The hinged upright of a framed cupboard door, 598 mm high, carries the whole door, about 1.5 kg. Measured from mid-height on its outer front edge, two butt hinges lie on the outer edge face, centred at ±209 mm, each with three 3.5 x 16 screws 23 mm apart and 7.5 mm behind the front. The door's 18 mm thick top and bottom rails butt against it 50 mm in, with tongues 6 mm thick and 11.5 mm long, and a 6 mm panel reaches equally far in; all are centred 9 mm behind the front. Folded right back and pushed with 40 N at its handle, the door levers on the cabinet and puts about 110 N on each hinge, square to the door's face. Heated rooms, real wood, 2,000 a year.

Screws near an edge need a wood that holds them, so I choose oak. The section is 50 x 18 mm, to meet the rails' shoulders and lie flush with their faces.

One groove along the inner edge, 6.2 mm wide and 12 mm deep, takes both the panel and the rails' tongues. It has 0.2 mm of play for glue and 0.5 mm of room at the floor. Since it runs the full length, the stile is planed, grooved and crosscut as one constant section, and the tongues fill the groove's ends.

The hinge pilots are 2.5 mm across and 14.5 mm deep. That leaves 23.5 mm of solid wood before the groove. At 110 N a hinge, each screw takes about 37 N sideways. The long outer edges are eased by 1 mm.

The model, in CadQuery:

```python
"""Hinge stile."""

import cadquery as cq

HEIGHT = 750
BOARD = 18
LEG = 70
RAIL = 30
EASE = 1  # radius on the long edges of the frame
PANEL = 6
FIT = 0.2
GAP = 2
CEILING = HEIGHT - BOARD
SILL, HEAD = LEG + RAIL, CEILING - RAIL
BAY_H = HEAD - SILL
PILOT = (2.5, 14.5)
DOOR_H, DOOR_FRAME = BAY_H - 2 * GAP, 50
DOOR_GROOVE = 12
KNUCKLE = 5.6
HINGE_HOLE_X = 10.3
HINGE_HOLES = (-23, 0, 23)
HINGES = (90 - DOOR_H / 2, DOOR_H / 2 - 90)

groove = cq.Workplane("XY").box(DOOR_GROOVE, PANEL + FIT, DOOR_H).translate(
    (DOOR_FRAME - DOOR_GROOVE / 2, BOARD / 2, 0)
)

stile = (
    cq.Workplane("XY")
    .box(DOOR_FRAME, BOARD, DOOR_H, centered=(False, False, True))
    .edges("|Z")
    .fillet(EASE)
    .cut(groove)
)

pilots = (
    cq.Workplane("YZ")
    .pushPoints([(HINGE_HOLE_X - KNUCKLE / 2, z + h) for z in HINGES for h in HINGE_HOLES])
    .circle(PILOT[0] / 2)
    .extrude(PILOT[1])
)

result = stile.cut(pilots)
```
